A thumb moves this part to release the door of an indoor wall box, and a spring returns it. Dimensions are in mm: x forward from the front end of the door's opening, y inward from the door's outer face.

- It runs dry in an acetal tunnel from x -0.2 to -24.6, 12.6 wide and 10.4 deep at the mouth, narrowing 0.6 degrees per side.
- A slot 9 wide, back to x -18.8, opens through the 1.2 bezel outside.
- Snap arms in the tunnel's sides, x -7.4 to -11.4, bend inward 0.6 during fitting; their tips are at y 1.8.
- Travel is 5. At rest it stops on the opening's edge, in 1.5 sheet.
- It hooks behind a fixed lip, y 1.5 to 3, edge at x 2, which also pushes it back as the door shuts. A tug loads it with 61 N.
- Spring: 6 across, from the tunnel's end, 4.8 to 8.9 N.
- The latch is fitted through the opening from outside.
- 3,000 a year.

PA6 runs dry against acetal, so the slider is moulded in it, mostly with 1.2 mm walls. It has 0.35 mm of play at each side, far more than the 0.08 mm by which damp air swells its width.

A thin runner plate, 0.9 mm thick, guides it and passes under the tips of the snap arms. Its front edge stops on the door's sheet. The plate is 19.6 mm long, so it meets the tunnel's end after 5 mm.

The pawl reaches x 4.8, which is 2.8 mm behind the lip, and withdraws fully into the case, so the latch can pass through the opening. Its flat catch face lies at y 3.5, 0.5 mm behind the lip. At 61 N on 1.8 x 10.4 mm it bears only 3.3 N/mm². Three ribs form the ramp that the lip pushes aside.

Two cheeks 6.6 mm apart keep the spring straight. The grip, a plate braced by two ribs, stands 4 mm out of the bezel for the thumb.

The part in build123d (millimetres):

```python
"""Latch slider."""

from math import radians, tan
from build123d import *

T = 1.5
CASE_L = 25.6
CASE_W = 15
WALL = 1.2
DRAFT = 0.6
FILLET = 0.4
FIT = 0.2
TUNNEL_W, TUNNEL_H, TUNNEL_END = CASE_W - 2 * WALL, 10.4, WALL - FIT - CASE_L
STROKE, PLAY, RUNNER_Y, RUNNER_T = 5, 0.35, 0.5, 0.9
SLIDER_L = -TUNNEL_END - STROKE
CUP_L, CUP_W, CUP_R, CHANNEL_W = 10, 10.8, 1.5, 6.6
GRIP_L, GRIP_W, GRIP_T, GRIP_H = 4.5, 8, 1.6, 4  # thumb grip, and how far it stands out of the bezel
GRIP_X = WALL - CUP_L
PAWL_L, PAWL_W = STROKE - FIT, 10.4  # it reaches 2.8 behind the lip, and goes right back into the case
CATCH_Y, PAWL_LEAD = 2 * T + 0.5, 1  # catch face, with room for the paint on the door and the lip, and a lead-in that takes up the latch's play
MIN, MID, MAX = Align.MIN, Align.CENTER, Align.MAX


def across(y):
    """A plane that faces +y."""
    return Plane(origin=(0, y, 0), x_dir=(1, 0, 0), z_dir=(0, 1, 0))


back, half, slope = TUNNEL_H - PLAY, TUNNEL_W / 2 - PLAY, tan(radians(DRAFT))
with BuildPart() as slider:
    # Runner plate, which tapers with the tunnel and passes under the tips of the snap arms
    with BuildSketch(across(RUNNER_Y)):
        rear = half - slope * SLIDER_L
        Polygon((0, -half), (0, half), (-SLIDER_L, rear), (-SLIDER_L, -rear), align=None)
    extrude(amount=RUNNER_T)

    # Cup, and the cheeks between which the spring lies; their top follows the tunnel's roof
    with BuildSketch(across(RUNNER_Y + RUNNER_T)) as body:
        Rectangle(CUP_L, CUP_W, align=(MAX, MID))
        Rectangle(SLIDER_L, CHANNEL_W + 2 * WALL, align=(MAX, MID))
        with Locations((-CUP_L, 0)):
            Rectangle(SLIDER_L, CHANNEL_W, align=(MAX, MID), mode=Mode.SUBTRACT)
        fillet(body.vertices().group_by(Axis.X)[1], FILLET)
    extrude(amount=TUNNEL_H, taper=DRAFT)

    # Pawl: a flat catch face with a lead-in, and three ramps that the lip pushes aside
    with BuildSketch():
        Polygon((-WALL / 2, CATCH_Y), (PAWL_L - PAWL_LEAD, CATCH_Y), (PAWL_L, CATCH_Y + PAWL_LEAD), (0, back), (-WALL / 2, TUNNEL_H), align=None)
    extrude(amount=PAWL_W / 2, both=True)
    split(bisect_by=Plane(origin=(0, back, 0), z_dir=(-slope, 1, 0)), keep=Keep.BOTTOM)
    with BuildSketch(across(CATCH_Y + WALL)):
        with GridLocations(0, (PAWL_W - WALL) / 2, 1, 2):
            RectangleRounded(2 * PAWL_L, (PAWL_W - 3 * WALL) / 2, FILLET, align=(MIN, MID))
    extrude(amount=back, taper=-DRAFT, mode=Mode.SUBTRACT)

    # Hollow
    with BuildSketch(across(RUNNER_Y)):
        with Locations((-CUP_L / 2, 0)):
            RectangleRounded(CUP_L - 2 * WALL, CUP_W - 2 * WALL, CUP_R)
    extrude(amount=back - RUNNER_Y - WALL, taper=DRAFT, mode=Mode.SUBTRACT)
    fillet(slider.edges(Select.LAST).group_by(Axis.Y)[-1], FILLET)

    # Thumb grip behind the hollow, braced by two sloping ribs
    top = -WALL - GRIP_H
    with BuildSketch(Plane.XZ.offset(-RUNNER_Y)):
        with Locations((GRIP_X, 0)):
            RectangleRounded(GRIP_L, GRIP_W, FILLET, align=(MAX, MID))
        with Locations((GRIP_X - GRIP_T, 0)):
            RectangleRounded(GRIP_L, GRIP_W - 2 * WALL, FILLET, align=(MAX, MID), mode=Mode.SUBTRACT)
    extrude(amount=RUNNER_Y - top, taper=DRAFT)
    with BuildSketch():
        Polygon((GRIP_X - GRIP_L, top), (GRIP_X - GRIP_T + FILLET, top), (GRIP_X - GRIP_L, -WALL), align=None)
        Polygon((GRIP_X - FILLET, top), (GRIP_X, top), (GRIP_X, top + FILLET), align=None)
    extrude(amount=GRIP_W, both=True, mode=Mode.SUBTRACT)

result = slider.part
```
